This plate closes the drive end of a linear axis and carries its 1.8 kg servo motor, 4.5 N m peak. Datum: y from the shaft axis, z up from the body's underside; the shaft is at z 40. Sizes in mm.
- Inside: a bearing housing with a spigot 49.97 × 3, four M4 threads at y ±25.5, z 23 and 57, and a 5 mm pin standing out 6 at y 41, z 19.
- Inside: the base, with M5 threads at y ±33, z 7.
- Outside: motor flange 60 square, pilot 50 h7 × 3, M5 × 18 screws on a 70 circle, 8.6 of each taken up by flange and washer.
- Motor and housing must be coaxial, and the motor must come off alone.
- A panel socket with an M16 body goes in from behind at y −44, z 35. Its flange is 20 across with flats 17 apart, 3 thick; it must not turn.
- Body section to close: 120 wide to z 41, 110 to z 67, narrowing to 64 at z 76.

One through bore of 50 mm takes the housing's spigot from inside and the motor's pilot from outside, so a single cut makes them coaxial. The two enter 3 mm each, and a 10 mm plate keeps 4 mm between them. The same thickness gives the motor's M5 screws 9.4 mm of thread.

The four M4 screws into the housing are sunk 4.5 mm, under the motor's flange. The motor comes off and the plate stays. The pin sits in a slot along y: the bore locates the plate and the pin only stops it turning.

For the socket, a pocket 17.2 mm wide is milled from behind and leaves a 4 mm panel. The flats of the flange sit in it, so the nut can be tightened from outside with one spanner.

The plate is milled from 6061-T6, with motor face, bore and flange threads in one set-up, and anodised. The outline follows the body.

The model, in FreeCAD:

```python
"""Motor plate. One bore takes the housing's spigot from inside and the motor's 50 h7 pilot from outside."""

import math

import FreeCAD as App
import Part
from FreeCAD import Vector

AXIS_Z = 40  # screw and motor
CLEAR = {3: 3.4, 4: 4.5, 5: 5.5, 6: 6.6}
CBORE = {4: 8, 5: 9.5}
MOUTH = 0.3  # lead-in of tapped and reamed holes
LEAD_IN = 0.5  # lead-in of bores and spigots
DOWEL_D = 5
DOWEL_SLOT_L, DOWEL_SLOT_W = 7, DOWEL_D + 0.03  # a hole or a spigot locates each piece, and a pin in a slot only clocks it
BODY_W = 120
MOTOR_PLATE_T = 10
TOP_Z = 76
LEDGE_Z = 41  # top of the base walls
LEDGE_R = 3
SEAT_Z = 14  # the bearing housing stands on this plane
END_SCREW_Y = 33
END_SCREW_Z = 7
RAIL_Y = 41
COVER_W = 110
CROWN_W = 64
EAVE_Z = 67
FOOT_T = 10
END_HEAD_SINK, PLATE_HEAD_SINK = 5.5, 4.5
PLATE_SCREWS = [(y, AXIS_Z + z) for y in (-25.5, 25.5) for z in (-17, 17)]
PLATE_DOWEL = (RAIL_Y, SEAT_Z + FOOT_T / 2)
SOCKET_Y = -44
SOCKET_Z = 35
SOCKET_HOLE = 16.2
SOCKET_PANEL = 4
SOCKET_FLANGE_D = 20
SOCKET_FLATS = 17
SOCKET_POCKET = (SOCKET_FLATS + 0.2, SOCKET_FLANGE_D + 0.4, 4.5)  # keeps the socket from turning under its nut
MOTOR_PILOT_D = 50
MOTOR_PCD = 70
MOTOR_HOLE_AT = MOTOR_PCD / 2 * math.cos(math.radians(45))
MOTOR_HOLES = [(i * MOTOR_HOLE_AT, j * MOTOR_HOLE_AT) for i in (-1, 1) for j in (-1, 1)]
PLUS_X = Vector(1, 0, 0)


def both_sides(half):
    """A whole outline from its half at +y."""
    return [*half, *[(-y, z) for y, z in reversed(half)]]


def through_hole(d, depth, y, z):
    return Part.makeCylinder(d / 2, depth, Vector(0, y, z), PLUS_X)


def dowel_slot(depth, y, z):
    """Along y."""
    r = DOWEL_SLOT_W / 2
    c = DOWEL_SLOT_L / 2 - r
    a, b = Vector(0, y - c, z - r), Vector(0, y + c, z - r)
    d, e = Vector(0, y + c, z + r), Vector(0, y - c, z + r)
    wire = Part.Wire([
        Part.LineSegment(a, b).toShape(),
        Part.Arc(b, Vector(0, y + c + r, z), d).toShape(),
        Part.LineSegment(d, e).toShape(),
        Part.Arc(e, Vector(0, y - c - r, z), a).toShape(),
    ])
    return Part.Face(wire).extrude(PLUS_X * depth)


def counterbored_hole(d, sink, depth, y, z):
    """The head sinks into the face at x = depth."""
    head = Part.makeCylinder(CBORE[d] / 2, sink, Vector(depth - sink, y, z), PLUS_X)
    return head.fuse(through_hole(CLEAR[d], depth, y, z))


def socket_pocket(depth):
    w, h, r = SOCKET_POCKET
    box = Part.makeBox(depth, w, h, Vector(0, SOCKET_Y - w / 2, SOCKET_Z - h / 2))
    return box.makeFillet(r, [e for e in box.Edges if e.BoundBox.XLength > depth / 2])


def pair(y, z):
    return [(-y, z), (y, z)]


def plate_outline():
    """The plate follows the section of the body."""
    return both_sides([(BODY_W / 2, 0), (BODY_W / 2, LEDGE_Z), (COVER_W / 2, LEDGE_Z), (COVER_W / 2, EAVE_Z), (CROWN_W / 2, TOP_Z)])


def plate_blank(thickness):
    points = [Vector(0, y, z) for y, z in plate_outline()]
    blank = Part.Face(Part.makePolygon(points + points[:1])).extrude(PLUS_X * thickness)
    corners = [
        e for e in blank.Edges
        if abs(abs(e.CenterOfMass.y) - COVER_W / 2) < 0.01 and abs(e.CenterOfMass.z - LEDGE_Z) < 0.01
    ]
    return blank.makeFillet(LEDGE_R, corners)


bore, t = MOTOR_PILOT_D / 2, MOTOR_PLATE_T
plate = plate_blank(t)

cutters = [through_hole(MOTOR_PILOT_D, t, 0, AXIS_Z)]
cutters += [through_hole(5, t, y, AXIS_Z + z) for y, z in MOTOR_HOLES]
cutters += [counterbored_hole(4, PLATE_HEAD_SINK, t, y, z) for y, z in PLATE_SCREWS]
cutters += [counterbored_hole(5, END_HEAD_SINK, t, y, z) for y, z in pair(END_SCREW_Y, END_SCREW_Z)]
cutters += [socket_pocket(t - SOCKET_PANEL), through_hole(SOCKET_HOLE, t, SOCKET_Y, SOCKET_Z)]
cutters += [dowel_slot(t, *PLATE_DOWEL)]
for cutter in cutters:
    plate = plate.cut(cutter)

# lead-ins: both ends of the bore, the motor's holes outside, the dowel slot inside
bore_rims = [e for e in plate.Edges if isinstance(e.Curve, Part.Circle) and abs(e.Curve.Radius - bore) < 0.01]
plate = plate.makeChamfer(LEAD_IN, bore_rims)

motor_rims = [
    e for e in plate.Edges
    if isinstance(e.Curve, Part.Circle) and abs(e.Curve.Radius - 2.5) < 0.001 and abs(e.CenterOfMass.x - t) < 0.01
]
slot_rim = [
    e for e in plate.Edges
    if abs(e.CenterOfMass.x) < 0.01 and (e.CenterOfMass - Vector(0, *PLATE_DOWEL)).Length < DOWEL_SLOT_L / 2
]
plate = plate.makeChamfer(MOUTH, motor_rims + slot_rim)

result = plate
Part.show(result)
```
